This body holds 20 radial pump barrels round a shaft and carries the grease tank. Heights count from the gear housing's top face.

- **Housing:** bore 116, 11 deep, then 112; four 9 mm holes on 180, reached from below.
- **Shaft, 35:** bearing 80 x 21, from −22 to −1; lip seal 52 x 7, from 5 to 12.
- **Barrels:** M18 x 1.5, every 18° at height 23. Washers of 22 seat at radius 111; suction holes reach radius 93.
- **Feed vane:** sweeps radius 90.2, up to 55.
- **Tank neck:** bore 222, from 37 up; four M4 screws at 44.
- **Partition:** 221 across, at 65; six M6 screws on 200. It presses a 4 mm O-ring against the neck.

Barrels push outward with 11.5 kN together, and the bearing pushes back with 15.3 kN. Both forces turn with the shaft. The grease inside has no pressure. 300 a year.

Housing bore, shaft and tank neck are round and share one axis, so this is a thick ring with a floor. It is sand cast in grey iron without a core, turned all over, then indexed for its ports.

The bearing's load travels round its outer ring, which would creep in a loose seat. I bore the seat to 79.97 for a press fit. The difference of the two forces, 3.8 kN, passes into the housing at the joint, where a register of 115.9 locates the body.

The chamber has a radius of 94.5. That clears the suction holes by 1.5 and the vane by 4.3. Outside, the radius is 112, spot-faced to 111 at each port. This leaves 16.5 of wall for the M18 threads, and 11.6 between neighbouring holes at the inner wall.

The floor is 12 thick, enough for M8 studs, whose threads are sealed with locker. On top, a spigot of 221.6 centres the tank, and a 5.4 chamfer holds the O-ring.

The part in FreeCAD (millimetres):

```python
"""Ring body. Grey iron; z = 0 is the face that lies on the gear housing's flange."""

import FreeCAD as App
import Part
from FreeCAD import Vector
from math import cos, radians, sin, tan

Z = Vector(0, 0, 1)
PITCH = {4: 0.7, 5: 0.8, 6: 1, 8: 1.25, 16: 2}
LEAD_IN = 1
SEAL_LEAD_IN = 0.4
CAST_EDGE = 3
HOUSING_TOP = 175
FLANGE_R = 100
REGISTER_D = 116
REGISTER_L = 10
BODY_STUD_R = 90
BODY_STUD_D = 8
TOP_BEARING = (35, 80, 21)
MAIN_SEAL = (35, 52, 7)
TOP_SEAT_D = TOP_BEARING[1] - 0.03
TOP_BEARING_Z = 153
TOP_SEAT_Z = TOP_BEARING_Z + TOP_BEARING[2]
OUTLETS = 20
OUTLET_Z = 198
BODY_R, BODY_Z, BODY_BOTTOM, NECK_BOTTOM = 112, HOUSING_TOP, 178, 212
PORT_SEAT_R = 111
BARREL_HEAD_D = 22
BODY_TOP, CHAMBER_R, CHAMBER_Z, CHAMBER_FILLET = 240, 94.5, 187, 1.5
BOSS_R, BOSS_BOTTOM, BODY_EYE_D = 50, TOP_BEARING_Z - 1, 40
RACE_RECESS_D, RACE_RECESS_L = 70, 1.5  # clears the top bearing's inner ring
PARTITION_SCREW_R, PARTITION_THREAD, NECK_THREAD = 100, (6, 15), (4, 10)
PORT_D = 18
PORT_L = PORT_SEAT_R - CHAMBER_R + 2
PORT_FACE_D = BARREL_HEAD_D + 1
NECK_R = 112.5
TANK_T = 1.5
NECK_SCREW_Z = 219
TANK_SPIGOT_R, O_RING_SEAT = NECK_R - TANK_T - 0.2, 5.4  # the partition presses the O-ring into a chamfer of the ring body, against the neck


def put(at, way=Z):
    """The place whose z runs along way."""
    return App.Placement(at, App.Rotation(Z, way))


def polar(r, angle, z=0):
    return Vector(r * cos(radians(angle)), r * sin(radians(angle)), z)


def radial(r, angle, z):
    """The place on the circle r whose z points outward."""
    return put(polar(r, angle, z), polar(1, angle))


def circle(count, start=0):
    return [start + 360 * k / count for k in range(count)]


def section(points, zero=0):
    """Half section of a round piece whose origin lies at the height zero,
    through points (r, z), or (r, z, radius) where the corner is rounded; the last corner is sharp."""
    corners = [Vector(p[0], 0, p[1] - zero) for p in points]
    edges = []
    end = corners[-1]
    for k, p in enumerate(points):
        at = corners[k]
        if len(p) == 3:
            radius = p[2]
            back = (corners[k - 1] - at).normalize()
            ahead = (corners[k + 1] - at).normalize()
            half = back.getAngle(ahead) / 2
            first = at + back * (radius / tan(half))
            last = at + ahead * (radius / tan(half))
            middle = at + (back + ahead).normalize() * (radius / sin(half) - radius)
            edges.append(Part.LineSegment(end, first).toShape())
            edges.append(Part.Arc(first, middle, last).toShape())
            end = last
        else:
            edges.append(Part.LineSegment(end, at).toShape())
            end = at
    return Part.Face(Part.Wire(edges))


def drilled(d, depth, thread, thread_depth):
    """The room of a hole from z = 0 downward, with the drill's point and the thread at its major diameter.
    It stands 1 mm proud of the mouth."""
    mouth = [(thread / 2, 1), (thread / 2, -thread_depth), (d / 2, -thread_depth)]
    return section([(0, 1), *mouth, (d / 2, -depth), (0, -depth - 0.3 * d)]).revolve(Vector(), Z, 360)


def tapped(size, depth):
    return drilled(round(size - PITCH[size], 1), depth + 3 * PITCH[size], size, depth)


def rod(d, z0, z1):
    return Part.makeCylinder(d / 2, z1 - z0, Vector(0, 0, z0))


def cut(piece, shape, places):
    """Takes shape from the piece, at each place."""
    return piece.cut([shape.transformed(place.toMatrix()) for place in places])


PORTS = circle(OUTLETS)
BODY_PORTS = [radial(PORT_SEAT_R, a, OUTLET_Z - BODY_Z) for a in PORTS]
FLANGE_CORNERS = circle(4)
BODY_STUDS = [put(polar(BODY_STUD_R, a)) for a in FLANGE_CORNERS]
PARTITION_SCREWS = [put(polar(PARTITION_SCREW_R, a, BODY_TOP - BODY_Z)) for a in circle(6)]
NECK_SCREWS = circle(4, 45)

bearing, seal, register, seal_z = TOP_SEAT_D / 2, MAIN_SEAL[1] / 2, REGISTER_D / 2 - 0.05, CHAMBER_Z - MAIN_SEAL[2]
register_z, recess_z = BODY_Z - REGISTER_L, TOP_SEAT_Z + RACE_RECESS_L
body = section([(bearing + LEAD_IN, BOSS_BOTTOM), (BOSS_R - 1, BOSS_BOTTOM), (BOSS_R, register_z, CAST_EDGE), (register - LEAD_IN, register_z), (register, register_z + LEAD_IN),
                (register, BODY_Z), (FLANGE_R, BODY_Z), (FLANGE_R + BODY_BOTTOM - BODY_Z, BODY_BOTTOM), (BODY_R, BODY_BOTTOM, 1.5), (BODY_R, NECK_BOTTOM), (TANK_SPIGOT_R, NECK_BOTTOM),
                (TANK_SPIGOT_R, BODY_TOP - O_RING_SEAT), (TANK_SPIGOT_R - O_RING_SEAT, BODY_TOP),
                (CHAMBER_R, BODY_TOP), (CHAMBER_R, CHAMBER_Z, CHAMBER_FILLET), (seal + SEAL_LEAD_IN, CHAMBER_Z), (seal, CHAMBER_Z - LEAD_IN),
                (seal, seal_z), (BODY_EYE_D / 2, seal_z),
                (BODY_EYE_D / 2, recess_z), (RACE_RECESS_D / 2, recess_z), (RACE_RECESS_D / 2, TOP_SEAT_Z), (bearing, TOP_SEAT_Z), (bearing, BOSS_BOTTOM + LEAD_IN)], BODY_Z).revolve(Vector(), Z, 360)
body = cut(body, rod(PORT_D, -PORT_L, 2), BODY_PORTS)
body = cut(body, rod(PORT_FACE_D, 0, 2), BODY_PORTS)
body = cut(body, rod(BODY_STUD_D, 0, CHAMBER_Z + CHAMBER_FILLET - BODY_Z), BODY_STUDS)
body = cut(body, tapped(*PARTITION_THREAD), PARTITION_SCREWS)
body = cut(body, tapped(*NECK_THREAD), [radial(TANK_SPIGOT_R, a, NECK_SCREW_Z - BODY_Z) for a in NECK_SCREWS])

result = body
Part.show(result)
```
